- A brim for the top of a laser scanner on an outdoor robot. It keeps sun, drips and twigs off the window. 10 a year.
- Scanner's cap: 100 across and 6 high, directly above the window. Three M3 threads in its top, 7 deep, on a 44 circle.
- The beams start on the scanner's axis, 30 below its top, and spread 15° above and below level. None may be blocked.
- The scanner leans 17° outward and is shaken by tracks on rough ground.
- Heat from the scanner and from a fire nearby: it should soak up little sun.
- It is knocked by branches, and should give before the scanner does.

The beams set the brim's reach. Its lower edge lies 5 below the scanner's top, so 25 above the beams' origin. At a radius of 80 the steepest free beam is atan(25 / 80) = 17°, which leaves 2° to spare. So the disc is 160 across.

A recess 100.3 wide and 5 deep slips over the cap. It centres the shield and takes sideways knocks off the three small screws, and ends 1 above the window.

From the rim the top rises as a shallow cone of 12°. The scanner leans 17°, so water on the high side runs back across the middle and leaves over the low edge, 30 out from the window. At the sides, though, some leaves over the rim's upper half, and rain strikes the edge there too. Under that half the flat underside falls toward the scanner, so drops can creep along it to the window: as drawn, the brim doesn't keep all drips off. A groove 2 wide and 2 deep must be turned into the underside, 3 in from the rim, so that they fall there. In the middle a dish with a 2.5 floor lets M3 × 8 screws reach 5.5 into the threads, and their heads sit almost flush. On level ground a puddle 0.9 deep stays at the dish's low side; the threads are blind, so it can't get into the scanner.

White acetal reflects the sun, takes up hardly any water and bends under a branch. Sunlight slowly makes it chalky and brittle, so the shield must be changed once its top chalks. Ten a year don't pay for a mould; the shape is round, so it is turned from bar and the three 3.4 holes are drilled in a jig.

The model, in OpenSCAD:

```openscad
// Upper shield.

$fn = 96;

clear_3 = 3.4;
lead_in = 0.5;
shade_d = 160;
shade_grip = 5;
shade_floor = 2.5;
scanner_d = 103;
eps = 0.01;

scanner_cap_d = scanner_d - 3;
scanner_top_pcd = 44;
scanner_top_screws = 3;

module drill_circle(d, pcd, count, depth) {
    for (k = [0 : count - 1])
        rotate([0, 0, k * 360 / count])
            translate([pcd / 2, 0, -eps])
                cylinder(d = d, h = depth + 2 * eps);
}

// z = 0 lies on the scanner's top.
module upper_shield() {
    bore = scanner_cap_d / 2 + 0.15;
    rim_chamfer = 1;

    difference() {
        rotate_extrude($fn = 360)
            polygon([
                [0, 0],
                [bore, 0],
                [bore, -shade_grip + lead_in],
                [bore + lead_in, -shade_grip],
                [shade_d / 2 - rim_chamfer, -shade_grip],
                [shade_d / 2, -shade_grip + rim_chamfer],
                [shade_d / 2, -1],
                [bore + 6, 4],
                [32, 4],
                [30, shade_floor],
                [0, shade_floor]
            ]);
        drill_circle(clear_3, scanner_top_pcd, scanner_top_screws, shade_floor);
    }
}

upper_shield();
```
